- One of 41 thin rings that stand still in a drum, while 40 others, keyed to a hub, turn between them. Oil loaded with iron powder fills the gaps. A magnetic field along the axis thickens it and brakes the hub.
- Drum: bore Ø52.4, with 16 grooves 4 mm wide, floors at radius 27.2 and corners of R0.6.
- Hub: Ø42.4, turning inside the ring without touching it.
- The turning rings reach out to Ø51.8.
- All 81 rings and 82 oil films share 18.8 mm of length. A film should be about 0.03 mm.
- Each ring passes up to 1.0 N·m to the drum, must slide freely along it, and must conduct the field.
- 61,500 a year.

The length decides the thickness: 81 rings of 0.2 mm take 16.2 mm and leave 0.032 mm for each film. Hard spring steel strip conducts the field and resists the iron powder. At 61,500 a year a stamping tool pays, and it cuts bore, rim and teeth in one flat outline. It also leaves a burr: at a tenth of the strip, 0.02 mm, that would fill over half of a film and scrape the turning rings, so every ring must be deburred and washed before it goes in.

The bore is Ø42.8, which clears the hub by 0.2 mm all round and keeps the working band wide. The rim is Ø52.2. All 16 teeth are 3.8 mm wide and end at radius 27.1, so there is 0.1 mm of play on every side and the ring can float to the middle of its films.

If all teeth share 1.0 N·m at 26.4 mm, each takes 2.4 N. On about 0.4 mm of straight flank that is some 30 MPa, so short teeth are enough.

CAD program (FreeCAD, mm):

```python
"""Stator blade."""

import FreeCAD as App
import Part
from FreeCAD import Vector

BLADE_T = 0.2
STATOR_BORE = 42.8
BLADE_PLAY = 0.1
DRUM_BORE, DRUM_GROOVES, DRUM_GROOVE_W, DRUM_GROOVE_R, DRUM_GROOVE_CORNER = 52.4, 16, 4, 27.2, 0.6


def drum_grooves(play=0.0):
    """The outer spline's grooves or, less their play, the stators' teeth."""
    width = DRUM_GROOVE_W - 2 * play
    groove = Part.makeBox(3, width, BLADE_T, Vector(DRUM_GROOVE_R - play - 3, -width / 2, 0))
    corners = [e for e in groove.Edges if abs(e.CenterOfMass.z - BLADE_T / 2) < 1e-6]
    groove = groove.makeFillet(DRUM_GROOVE_CORNER - play, corners)
    return [
        groove.rotated(Vector(0, 0, 0), Vector(0, 0, 1), i * 360 / DRUM_GROOVES)
        for i in range(DRUM_GROOVES)
    ]


def stator_blade():
    ring = Part.makeCylinder(DRUM_BORE / 2 - BLADE_PLAY, BLADE_T)
    ring = ring.cut(Part.makeCylinder(STATOR_BORE / 2, BLADE_T))
    return ring.multiFuse(drum_grooves(BLADE_PLAY)).removeSplitter()


result = stator_blade()
Part.show(result)
```
